Under the sloping bed of a seedling-tray feeder, this slide moves 38.5 mm down the bed and back to advance the tray one row. With x from the bed's centre line and y up the slope, at rest: a cam strikes a 12 mm peg at (0, 18). Guide screws with 8 mm shoulders and M6 threads run in slots at x = ±157, whose centre lines go from y = -29.5 to 53. A spring finger 116 mm wide is screwed on at x = ±36, y = 84.7, with its root from y = 75.7. Return springs, up to 21 N each, hook onto M3 posts at x = ±143.5, y = 10, and buffers at x = ±155 meet the slide at y = 62. Leaf springs fill x = 78 to 138, y = 24 to 79 on both sides. The peg sees about 90 N. Volume: 300 a year.

The leaf springs leave only a strip below y = 24 mm for joining the two sides, so the slide becomes a plate with a crossbar, two narrow wings and a central tongue. The crossbar is 18.5 mm deep and passes under the leaves with room to spare.

The wings carry the guide screws 40 mm apart, to resist skewing, and end square at y = 62 mm on the buffers. The tongue is as wide as the finger, 116 mm, and supports its whole root.

I cut it by laser from 6 mm S235, which gives the M6 guide screws six millimetres of thread and the peg a short press fit. The laser holds only about 0.1 mm, too coarse for that fit, so it cuts the peg's bore under size and the bore is then reamed to 11.98 mm. Peg and finger share the centre line, so while feeding the crossbar carries little more than the return springs; at about 21 N each they stress it by some 5 MPa. It is zinc plated.

The part in CadQuery (millimetres):

```python
"""Carriage."""

import math
import cadquery as cq

SIDES = (1, -1)  # right, left
PRESS = 0.02  # the seat of a pin or a race is so much under size
TRAY = (300, 590, 44)
CELL = 36
ROWS = 16
ROW = TRAY[1] / ROWS  # so the rows of two trays that butt keep their pitch
CARRIAGE_PINS = (10, 50)
CARRIAGE_X = 157
FEED_PEG = 18
CARRIAGE_SPRING_X = 143.5
CARRIAGE_END = 62
FINGER = (116, 29, 18, 20)
FINGER_SCREW = 9
FINGER_TIPS = (ROW + 10.5, 2 * ROW + 9.4)  # the first is the tip of this slide's finger; the second is not used here
DETENT_AT = ROW - 4.4


def finger_run():
    """How far a finger's root begins behind its tip."""
    return (FINGER[1] + 3 * math.tan(math.radians(FINGER[3] / 2))) * math.cos(math.radians(FINGER[3])) + 3 * math.tan(math.radians(FINGER[3] / 2))


root, wing = FINGER_TIPS[0] + finger_run(), CARRIAGE_X + 8
bar, tongue = DETENT_AT - 14, FINGER[0] / 2  # the crossbar passes below the leaf springs, and the tongue is as wide as the finger
half = [
    (wing, CARRIAGE_PINS[0] - 10),
    (wing, CARRIAGE_END),
    (wing - 18, CARRIAGE_END),
    (wing - 18, bar),
    (tongue, bar),
    (tongue, root + FINGER[2]),
]
screws = (CELL, root + FINGER_SCREW), (CARRIAGE_SPRING_X, CARRIAGE_PINS[0])

carriage = (
    cq.Workplane("XY")
    .polyline(half + [(-x, y) for x, y in half[::-1]])
    .close()
    .extrude(6)
)

# corners of the wings, roots of the tongue, tip of the tongue
carriage = carriage.edges("|Z").filter(lambda e: abs(e.Center().x) > tongue + 1).fillet(4)
carriage = (
    carriage.edges("|Z")
    .filter(lambda e: abs(e.Center().x) < tongue + 1 and e.Center().y < root)
    .fillet(8)
)
carriage = carriage.edges("|Z and >Y").fillet(6)

carriage = (
    carriage.faces(">Z")
    .workplane(origin=(0, 0, 0))
    .pushPoints([(s * CARRIAGE_X, y) for s in SIDES for y in CARRIAGE_PINS])
    .hole(6)
    .pushPoints([(s * x, y) for s in SIDES for x, y in screws])
    .hole(3)
    .pushPoints([(0, FEED_PEG)])
    .hole(12 - PRESS)
)

result = carriage
```
